We need 400,000 blades a year, two per aircraft, for the lower rotor of an 11.5 g indoor helicopter; it turns anticlockwise from above at 4,700 rpm in hover and 5,900 at most. Each blade swings freely on an upright Ø2.0 mm post, 5.6 mm from the mast, in a slot 1.0 mm high and 3.1 mm wide, and must fold 115° either way when it strikes something. At full speed it gives 0.045 N of lift, and its outward pull should stay near 2 N. The rotor may be 95 mm across. The blades of a tail propeller, 20 mm across and 48 mm behind the mast, reach up to 4.2 mm below the slot's middle.

A light, tough blade keeps the pull low and survives knocks, so I mould it in PA6 as a cambered sheet, 0.75 mm thick in the middle and 0.5 mm at the edges, measured upright. Square to its slope that is about 0.7 mm in the middle, 0.5 mm at the leading edge and 0.4 mm at the trailing edge. It reaches 36.7 mm from the hinge, for an 85 mm rotor. Seen from above it is 9.6 mm wide near the root and 6.6 mm at the tip, and the pitch eases from about 26° to 21°.

The root flattens to 0.9 mm for the slot. It is a 3.1 mm round with a 2.1 mm hole, so it turns freely on the post. The narrowest section there carries 2 N ÷ (2 × 0.5 × 0.9 mm²) = 2.2 MPa.

Lift against pull would raise the blade by about 0.045 ÷ 2 rad, or 1.3°. I mould it with 1.5° of coning, which also lifts the tip away from the propeller. The trailing edge passes about 2.3 to 2.6 mm below the slot's middle there. Tip corners are rounded to 1.2 mm.

CAD program (FreeCAD, mm):

```python
"""Lower blade. The origin lies on the hinge's axis, 5.6 mm from the mast, at the slot's middle; x runs to the tip, y toward the leading edge, z up."""

import FreeCAD as App
import Part
from FreeCAD import Vector
from math import radians, tan

ROTOR_D = 85
PLAY = 0.1
SMALL_SCREW_D = 1.0
HINGE_R = 5.6
ROOT_R = 1.55
ROOT_T = 0.9
BLADE_T = 0.75
EDGE_T = 0.5
BLADE_TIP, FLAT_X, WIDEST_X = ROTOR_D / 2 - HINGE_R - 0.2, 2.3, 8.2
ROOT_SECTION, TIP_SECTION = (3.9, 0.3, -5.7, -4.3, 0.7), (2.5, -0.4, -4.1, -3.0, 0.4)  # leading y and z, trailing y and z, camber
BLADE_SPARE = 0.5
CONING = 1.5
POST_D = 2 * SMALL_SCREW_D


def bezier(points):
    curve = Part.BezierCurve()
    curve.setPoles(points)
    return curve.toShape()


def blade_section(x, coning, upper, lower):
    """The cambered sheet at x, between two shares of its thickness; it flattens into the root."""
    out = (x - WIDEST_X) / (BLADE_TIP - WIDEST_X)
    lead_y, lead_z, trail_y, trail_z, camber = (a + (b - a) * out for a, b in zip(ROOT_SECTION, TIP_SECTION))
    t = min((x - FLAT_X) / (WIDEST_X - FLAT_X), 1)
    blend = t * (2 - t)
    y0, y1 = trail_y - BLADE_SPARE, lead_y + BLADE_SPARE

    def height(y, share):
        s = (y - trail_y) / (lead_y - trail_y)
        bow = 4 * s * (1 - s)
        middle, thick = trail_z + (lead_z - trail_z) * s + camber * bow, EDGE_T + (BLADE_T - EDGE_T) * bow
        return blend * (middle + x * tan(radians(coning))) + (ROOT_T + (thick - ROOT_T) * blend) * share

    def parabola(share):
        ends = height(y0, share), height(y1, share)
        y_mid = (y0 + y1) / 2
        return [Vector(x, y0, ends[0]), Vector(x, y_mid, 2 * height(y_mid, share) - sum(ends) / 2), Vector(x, y1, ends[1])]

    top, bottom = parabola(upper), parabola(lower)
    return Part.Wire([
        bezier(top),
        Part.LineSegment(top[-1], bottom[-1]).toShape(),
        bezier(bottom[::-1]),
        Part.LineSegment(bottom[0], top[0]).toShape(),
    ])


def blade_sheet(coning, upper=0.5, lower=-0.5):
    def loft(stations):
        sections = [blade_section(x, coning, upper, lower) for x in stations]
        return Part.makeLoft(sections, True, False, False, 8)

    root = Part.Face(blade_section(FLAT_X, coning, upper, lower)).extrude(Vector(-(FLAT_X + ROOT_R + 8), 0, 0))
    inner = loft([FLAT_X + (WIDEST_X - FLAT_X) * k / 4 for k in range(5)])
    outer = loft([WIDEST_X, (WIDEST_X + BLADE_TIP) / 2, BLADE_TIP + 1])
    return root.multiFuse([inner, outer])


def blade_plan(z0, z1):
    """The blade's plan, extruded from z0 to z1."""
    points = [(0, -ROOT_R), (3.6, -ROOT_R), (WIDEST_X - 0.3, ROOT_SECTION[2]), (BLADE_TIP, TIP_SECTION[2]), (BLADE_TIP, TIP_SECTION[0]), (5.4, ROOT_SECTION[0]), (3.0, ROOT_R), (0, ROOT_R)]
    points = [Vector(x, y, z0) for x, y in points]
    root = Part.Arc(points[-1], Vector(-ROOT_R, 0, z0), points[0]).toShape()
    wire = Part.Wire(Part.makePolygon(points).Edges + [root])
    plan = Part.Face(wire).extrude(Vector(0, 0, z1 - z0))

    def corners(x0, x1):
        return [e for e in plan.Edges if e.BoundBox.ZLength > (z1 - z0) / 2 and x0 < e.CenterOfMass.x < x1]

    plan = plan.makeFillet(2.0, corners(1, BLADE_TIP / 2))
    plan = plan.makeFillet(1.2, corners(BLADE_TIP / 2, BLADE_TIP + 1))
    return plan.cut(Part.makeCylinder((POST_D + PLAY) / 2, z1 - z0 + 2, Vector(0, 0, z0 - 1)))


def make_lower_blade():
    """It turns anticlockwise, seen from above."""
    return blade_sheet(CONING).common(blade_plan(-8, 4))


result = make_lower_blade()
Part.show(result)
```
